At each end of a servo rotor we want one ring that spaces the magnets while they are glued and gives metal to remove for balancing.

Take the end face of the rotor's core as datum. The core is 28.4 mm across and sits on a 20.03 mm steel shaft, whose 26 mm collar stands 4 mm beyond the front end. Ten magnets lie on the core, flush with its end, between radii 14.25 and 17.25. Each spans 32° of its 36° pitch. A glass-fibre band, 34.7 mm inside, is pushed over ring and magnets from the end. The stator's bore is 36 mm.

The rotor turns at 6,000 rpm and may reach 110 °C. The ring must not slip on the shaft, and it must not draw flux from the magnets' ends. Both ends use the same ring, 6,000 a year.

A steel ring would short the magnets' ends, so this one is aluminium, turned from bar with a crown that the mill cuts into ten teeth.

The teeth are 0.9 mm wide and reach 1.5 mm between the magnets, where the gap is 1.0 mm at its narrowest. Inside them a 28.8 mm recess clears the core.

Aluminium grows faster than the steel shaft: 20 × 12e-6 × 90 K = 0.022 mm by 110 °C. The bore is 19.97 mm, 0.06 mm tight when cold, so 0.038 mm of grip remains. The ring is warmed to go on.

The body fills the 4 mm up to the collar. Its outside is 34.6 mm, with a tapered lead-in that guides the band over the magnets. The plain back is 7.3 mm wide from bore to rim, and the unbalance is drilled out of it, at the front end outside the collar.

CAD program (CadQuery, mm):

```python
"""Balance ring. Its teeth space the magnets, its rim leads the band over them, and the unbalance is drilled out of its back"""

import cadquery as cq

LEAD_IN = 0.5
POLES = 10
CORE_BORE = 20
RING_D, RING_T, RING_RECESS = 34.6, 4, 28.8
RING_BORE = 19.97  # aluminium on steel: it stays tight on a hot rotor
RING_TOOTH = (0.9, 1.5)  # width and height


def turned(profile):
    """Revolves a profile of (r, z) about z."""
    return cq.Workplane("XZ").polyline(profile).close().revolve(360, (0, 0), (0, 1))


RING_OUTSIDE = [(RING_D / 2 - LEAD_IN, RING_T), (RING_D / 2, RING_T - 2 * LEAD_IN), (RING_D / 2, -RING_TOOTH[1])]
RING_INSIDE = [(RING_RECESS / 2, -RING_TOOTH[1]), (RING_RECESS / 2, 0), (RING_BORE / 2 + LEAD_IN, 0), (RING_BORE / 2, LEAD_IN), (RING_BORE / 2, RING_T - LEAD_IN), (RING_BORE / 2 + LEAD_IN, RING_T)]

wide, high = RING_TOOTH
gaps = (
    cq.Workplane("XY")
    .circle(RING_D)
    .polarArray(RING_D / 2, 180 / POLES, 360, POLES)
    .rect(RING_D - CORE_BORE, wide)
    .extrude(-high)
)
ring = turned([*RING_OUTSIDE, *RING_INSIDE]).cut(gaps)

result = ring
```
